One blade of one-handed poultry shears, 200,000 a year, must cut slippery skin, hold bones near the pivot and carry a moulded handle. From the pivot, with x along the handle and the shears open, it turns 54° clockwise on a 5.9 mm shank against a rear blade whose tip lies 96 mm out at 108°; the handle's axis runs at y 7.4 from x 27 to 143, a latch nose 4.8 mm wide holds it shut at x 8.5, y −9.4, and a 2 mm pin, standing 1.4 mm out of the rear blade at 10.6 mm radius and 150°, ends the opening. Half of a spring coil 3.85 mm high, 12.3 to 16.5 mm in diameter, sinks into it with a 6 mm tangent leg at 26°, and the hand squeezes with 300 N at x 95.

I blank it from stainless 420 strip, cut the grooves while it is soft, then harden and grind it. At 3.2 mm thick, the 2.1 mm spring groove leaves a 1.1 mm floor round a full-thickness hub.

The bone notch lies 24 to 39 mm from the pivot, where the hand's force is multiplied 4.0 to 2.4 times. The blade is about 9.3 mm wide there; 300 N at the tip gives 300 × 64/(3.2 × 9.3²/6) = 420 MPa.

Beyond the notch the edge is hollow, with 19 teeth 0.2 mm deep, so skin is not pushed out. A 7° lead-in on the notch's horn lets the rear edge ride up. The inner face is bowed by 0.1 mm to keep contact at the crossing point.

A curved groove 1.7 mm deep takes the stop pin, with about 7° to spare at the shut end. A square step at x 8.5 meets the latch. The tang runs to x 122, with two 4.2 mm holes that key the handle.

CAD program (FreeCAD, mm):

```python
"""Front blade."""

import math

import FreeCAD as App
import Part
from FreeCAD import Vector

BLADE_T, STROKE, PIVOT_D = 3.2, 54, 6
BOW, RIDE, BOW_END, BOW_W = 0.1, 15, 97, 50
EDGE_STOCK, EDGE_ANGLE = 0.5, 55  # the blanked edge is ground away by a narrow, steep bevel that runs through the inner face
LAND, BEVEL_REACH, WHEEL_LEAD = 0.3, 8, 2
FRONT_EDGE = [(-89.4, 30), (-63, 19.7), (-36.8, 12.7)]
NOTCH = [(-31.5, 6.2), (-23.5, 4.9)]
HORN_RELIEF, HORN_ANGLE, HORN_HEADING, HORN_REACH = 0.2, 7, 150, 7  # a lead-in on the inner face of the notch's horn, up which the rear edge rides
FRONT_BACK = [(7, 11), (17.5, 12.7)]
KNEE, KNEE_HEADING = (20, 0.2), 212  # the hollow under the shank, which passes the released latch, and its heading at the step
STEP_X = 8.5  # the step that the latch's nose holds
STEP, HEEL = (STEP_X, -6.3), (STEP_X, -13)
FRONT_SPINE = [(-21.5, -6.7), (-48.5, 2.4), (-76.5, 17.2), (-90.7, 28.2)]
FRONT_BEVEL, FRONT_RUN_OUT = 23, (10, 40)  # degrees; radius and turn where the wheel leaves
TEETH, TOOTH_PITCH, FIRST_TOOTH, TOOTH_R, TOOTH_DEPTH, TOOTH_ANGLE = 19, 2, 14, 1.5, 0.2, 60
TIP_R = 0.7
CORNER_R = 1.7
STEP_R = 1
TANG_W, TANG_TAPER_X, TANG_END_X, TANG_END_W, KEY_D = 12.6, 58, 122, 5.5, 4.2
FRONT_KEYS_X = (38, 54)
WIRE_W = 2.1
COIL_R = 7.2
COIL_TURNS = 7.4
LEG = 6
COIL_START = 170
COIL_END = COIL_START - 360 * COIL_TURNS
GROOVE_R, GROOVE_W, GROOVE_DEPTH, LEG_SLOT_W, SLOT_START = 7.15, 2.6, 2.1, 2.4, 2
PIN_D = 2
PIN_R, PIN_ANGLE, STOP_DEPTH, OVERTRAVEL = 10.6, 150, 1.7, 4  # about the pivot
HANDLE_AT = Vector(27.3, 7.4, BLADE_T / 2)


def polar(radius, angle):
    a = math.radians(angle)
    return Vector(radius * math.cos(a), radius * math.sin(a), 0)


def heading(vector):
    return math.degrees(math.atan2(vector.y, vector.x))


def polyline(*points):
    return Part.makePolygon([Vector(*p) for p in points]).Edges


def arc(*points):
    return Part.Arc(*(Vector(*p) for p in points)).toShape()


def spline(points, **tangents):
    curve = Part.BSplineCurve()
    curve.interpolate(Points=[Vector(*p) for p in points], **tangents)
    return curve.toShape()


def extrude(edges, height):
    return Part.Face(Part.Wire(edges)).extrude(Vector(0, 0, height))


def round_corners(body, radius, *points):
    uprights = [
        e for e in body.Edges
        if isinstance(e.Curve, Part.Line) and abs(e.tangentAt(e.FirstParameter).z) > 0.9999
    ]
    corners = [min(uprights, key=lambda e: (e.CenterOfMass - Vector(*p, BLADE_T / 2)).Length) for p in points]
    return body.makeFillet(radius, corners)


def wheel_path(edge, radius, turn):
    """The line that a bevel rises from: it leads in at the tip, follows the edge and turns away from the blade."""
    start, end = edge.valueAt(edge.FirstParameter), edge.valueAt(edge.LastParameter)
    leave = heading(edge.tangentAt(edge.LastParameter))
    centre = end + polar(radius, leave + 90)
    lead = Part.makeLine(start - edge.tangentAt(edge.FirstParameter) * WHEEL_LEAD, start)
    run_out = arc(end, centre + polar(radius, leave - 90 + turn / 2), centre + polar(radius, leave - 90 + turn))
    return [lead, edge, run_out]


FRONT_ARC = arc(*FRONT_EDGE)
FRONT_PATH = wheel_path(FRONT_ARC, *FRONT_RUN_OUT)
HORN_PATH = [Part.makeLine(*(FRONT_ARC.valueAt(FRONT_ARC.LastParameter) + polar(side * HORN_REACH, HORN_HEADING) for side in (-1, 1)))]


def wedge(path, side, z, angle):
    """What the wheel takes off: it rises from z on the path toward side (1 left, -1 right), or falls if the angle is negative."""
    slope = math.tan(math.radians(angle))
    first = path[0].FirstParameter
    across = polar(1, heading(path[0].tangentAt(first)) + 90 * side)
    section = [
        path[0].valueAt(first) + across * out + Vector(0, 0, z + slope * up)
        for out, up in ((-1, -1), (BEVEL_REACH, BEVEL_REACH), (-1, BEVEL_REACH))
    ]
    profile = Part.makePolygon([*section, section[0]])
    return Part.Wire(path).makePipeShell([profile], True, False)


def hollow(tip):
    """What the wheel takes off the inner face to bow it."""
    y = -BOW_W / 2
    start, end = (-RIDE, y, 0), (BOW_END, y, 0)
    outline = Part.Wire([
        arc(start, ((BOW_END - RIDE) / 2, y, BOW), end),
        *polyline(end, (BOW_END, y, -1), (-RIDE, y, -1), start),
    ])
    body = Part.Face(outline).extrude(Vector(0, BOW_W, 0))
    return body.rotated(Vector(0, 0, 0), Vector(0, 0, 1), heading(Vector(*tip)))


def tooth_centres():
    places = [FRONT_ARC.getParameterByLength(FIRST_TOOTH + k * TOOTH_PITCH) for k in range(TEETH)]
    return [FRONT_ARC.valueAt(u) + polar(TOOTH_R - TOOTH_DEPTH, heading(FRONT_ARC.tangentAt(u)) + 90) for u in places]


def spring_seat(angle, way):
    """The ring groove and a leg's slot in an inner face."""
    ring = Part.makeCylinder(GROOVE_R + GROOVE_W / 2, GROOVE_DEPTH).cut(
        Part.makeCylinder(GROOVE_R - GROOVE_W / 2, GROOVE_DEPTH)
    )
    # the slot's outer wall is the one that the spring leg presses on
    root = polar(COIL_R + WIRE_W / 2 - LEG_SLOT_W / 2, angle)
    along = angle + 90 * way
    near, far = root + polar(SLOT_START, along), root + polar(LEG, along)
    nose, side = polar(LEG_SLOT_W / 2, along), polar(LEG_SLOT_W / 2, along + 90)
    slot = extrude(
        [
            Part.makeLine(near + side, far + side),
            arc(far + side, far + nose, far - side),
            Part.makeLine(far - side, near - side),
            arc(near - side, near - nose, near + side),
        ],
        GROOVE_DEPTH,
    )
    return ring.fuse(slot).removeSplitter()


def stop_groove(radius, pin_angle, width, travel):
    """An arc-shaped groove with round ends; its first end bears on the pin."""
    start = pin_angle + math.degrees((width - PIN_D) / 2 / radius)
    end = start + travel + OVERTRAVEL
    middle = (start + end) / 2
    outer, inner = radius + width / 2, radius - width / 2
    first = polar(outer, start)
    return extrude(
        [
            arc(first, polar(outer, middle), polar(outer, end)),
            arc(polar(outer, end), polar(radius, end) + polar(width / 2, end + 90), polar(inner, end)),
            arc(polar(inner, end), polar(inner, middle), polar(inner, start)),
            arc(polar(inner, start), polar(radius, start) + polar(width / 2, start - 90), first),
        ],
        STOP_DEPTH,
    )


def front_keys():
    return [(x, HANDLE_AT.y) for x in FRONT_KEYS_X]


def front_blank():
    upper, lower = (
        [(x, HANDLE_AT.y + side * w / 2) for x, w in ((HANDLE_AT.x, TANG_W), (TANG_TAPER_X, TANG_W), (TANG_END_X, TANG_END_W))]
        for side in (1, -1)
    )
    edge = [(x, y + EDGE_STOCK) for x, y in FRONT_EDGE]
    notch = arc(edge[-1], *NOTCH)
    blank = extrude(
        [
            arc(*edge),
            notch,
            spline(
                [NOTCH[-1], *FRONT_BACK, upper[0]],
                InitialTangent=notch.tangentAt(notch.LastParameter),
                FinalTangent=Vector(1, 0, 0),
            ),
            *polyline(*upper, *lower[::-1]),
            spline(
                [lower[0], KNEE, STEP],
                InitialTangent=Vector(-1, 0, 0),
                FinalTangent=polar(1, KNEE_HEADING),
            ),
            *polyline(STEP, HEEL),
            spline([HEEL, *FRONT_SPINE]),
            *polyline(FRONT_SPINE[-1], edge[0]),
        ],
        BLADE_T,
    )
    blank = round_corners(blank, TIP_R, edge[0], FRONT_SPINE[-1], edge[-1])
    blank = round_corners(blank, STEP_R, STEP, HEEL)
    return round_corners(blank, CORNER_R, upper[-1], lower[-1])


def make_front_blade():
    holes = [Part.makeCylinder(PIVOT_D / 2, BLADE_T)]
    holes += [Part.makeCylinder(KEY_D / 2, BLADE_T, Vector(*p)) for p in front_keys()]
    blade = front_blank().cut(holes)
    blade = blade.cut(spring_seat(COIL_END, -1))
    blade = blade.cut(stop_groove(PIN_R, PIN_ANGLE, GROOVE_W, STROKE))
    blade = blade.cut(wedge(FRONT_PATH, -1, LAND, FRONT_BEVEL))
    blade = blade.cut(wedge(FRONT_PATH, -1, 0, EDGE_ANGLE))
    blade = blade.cut(wedge(HORN_PATH, 1, BOW + HORN_RELIEF, -HORN_ANGLE))
    teeth = [
        Part.makeCone(TOOTH_R, TOOTH_R + 1 / math.tan(math.radians(TOOTH_ANGLE)), 1, centre)
        for centre in tooth_centres()
    ]
    blade = blade.cut(teeth)
    return blade.cut(hollow(FRONT_EDGE[0]))


result = make_front_blade()
Part.show(result)
```
